- Carries the hinge of a drone's battery lid, ahead of the hub, and a flat guard that hangs in front of the nose.
- Datum: hub centre, y aft; heights from the hub plate's top. The plate ends at y = -250.
- Two M3 x 20 screws from above enter posts under the plate at x = ±46, y = -239.
- Hinge axis: across the craft, y = -276, height 15, on an M3 pin screw. The lid's knuckle is 22 mm wide and reaches 5 mm below the axis.
- The lid's hinge leaf rests at height 10 when shut; the knuckle's flat front stops it at 90° open.
- The guard's back face is at y = -286, with M3 screws at x = ±32, height 5.
- The lid weighs under 0.25 kg.
- The shell's notch here is 104 mm wide.
- Outdoors; mass at the nose must be balanced elsewhere. 120 a year.

Hinge, two stops and guard all need true faces in one piece, so I mill it from aluminium plate. A bent bracket would hold the stops less exactly.

The block is 100 mm wide and 10 mm high, and its flat top is the stop for both ends of the lid's travel. It reaches 36 mm past the plate's edge, so I hollow it from below to a 2 mm roof. Solid metal stays round the two mounting screws, and behind the guard's screws, where 10 mm of depth takes M3 threads 7 mm deep.

Two lugs stand 22.4 mm apart, which leaves the knuckle 0.2 mm a side. Each is 8.8 mm wide, with a 3.1 mm hole for the pin and chamfered top edges.

The part in CadQuery (millimetres):

```python
"""Nose block. The hub plate's top, from which heights are given, lies at z = 540; x = y = 0 is the hub's centre."""

import cadquery as cq

BOTH = (1, -1)
UPPER_T = 1.5
LOWER_TOP = 500
HUB_GAP = 38.5
UPPER_Z = LOWER_TOP + HUB_GAP
UPPER_TOP = UPPER_Z + UPPER_T
PITCH = {2: 0.4, 2.5: 0.45, 3: 0.5, 4: 0.7, 5: 0.8}  # ISO 261 coarse threads
CLEAR = {2: 2.4, 2.5: 2.9, 3: 3.4, 4: 4.5, 5: 5.5}  # ISO 273 medium clearance holes


def mirrored(*corners):
    """Corners on the +x side, followed by their images on the -x side."""
    return [*corners, *[(-x, y) for x, y in corners[::-1] if x]]


def tap_drill_depth(d, depth):
    return depth + 3 * PITCH[d]


NOSE_POSTS = [(s * 46, -239) for s in BOTH]
NOSE_PLAN = mirrored((50, -232), (50, -256), (38, -286))
NOSE_REAR_R, NOSE_SIDE_R = 2, 3
NOSE_POCKET = mirrored((41.5, -234.5), (41.5, -244), (46.5, -249), (46.5, -256), (38.5, -276), (27, -276), (24, -283))
NOSE_POCKET_R, NOSE_H, NOSE_ROOF = 3.2, 10, 2
NOSE_TOP, NOSE_FRONT = UPPER_TOP + NOSE_H, -286
HINGE_R, LUG_HALF, LUG_CHAMFER = 5, 4.5, 2
HINGE_Y = -276
HINGE_Z = NOSE_TOP + HINGE_R
LUG_X = (11.2, 20)
HINGE_HOLE = 3.1
GUARD_SCREWS, GUARD_THREAD = [(s * 32, 545) for s in BOTH], 6

base = cq.Workplane("XY", origin=(0, 0, UPPER_TOP))

nose = (
    base.polyline(NOSE_PLAN).close().extrude(NOSE_H)
    .edges("|Z exc (<Y or >Y)").fillet(NOSE_SIDE_R)
    .edges("|Z and >Y").fillet(NOSE_REAR_R)
)
pocket = (
    base.polyline(NOSE_POCKET).close().extrude(NOSE_H - NOSE_ROOF)
    .edges("|Z").fillet(NOSE_POCKET_R)
)
nose = nose.cut(pocket)

for s in BOTH:
    lug = (
        cq.Workplane("XY", origin=(s * sum(LUG_X) / 2, HINGE_Y, NOSE_TOP))
        .box(LUG_X[1] - LUG_X[0], 2 * LUG_HALF, HINGE_R + LUG_HALF, centered=(True, True, False))
        .edges("|X and >Z").chamfer(LUG_CHAMFER)
    )
    nose = nose.union(lug)

hinge_hole = (
    cq.Workplane("YZ", origin=(-LUG_X[1], HINGE_Y, HINGE_Z))
    .circle(HINGE_HOLE / 2).extrude(2 * LUG_X[1])
)
post_holes = base.pushPoints(NOSE_POSTS).circle(CLEAR[3] / 2).extrude(NOSE_H)
nose = nose.cut(hinge_hole).cut(post_holes)

# Blind threads, with the tap drill's hole beyond them
guard_screws = cq.Workplane("XZ", origin=(0, NOSE_FRONT, 0)).pushPoints(GUARD_SCREWS)
threads = guard_screws.circle(3 / 2).extrude(-(GUARD_THREAD + 1))
drills = guard_screws.circle((3 - PITCH[3]) / 2).extrude(-tap_drill_depth(3, GUARD_THREAD + 1))
nose = nose.cut(threads).cut(drills)

result = nose
```
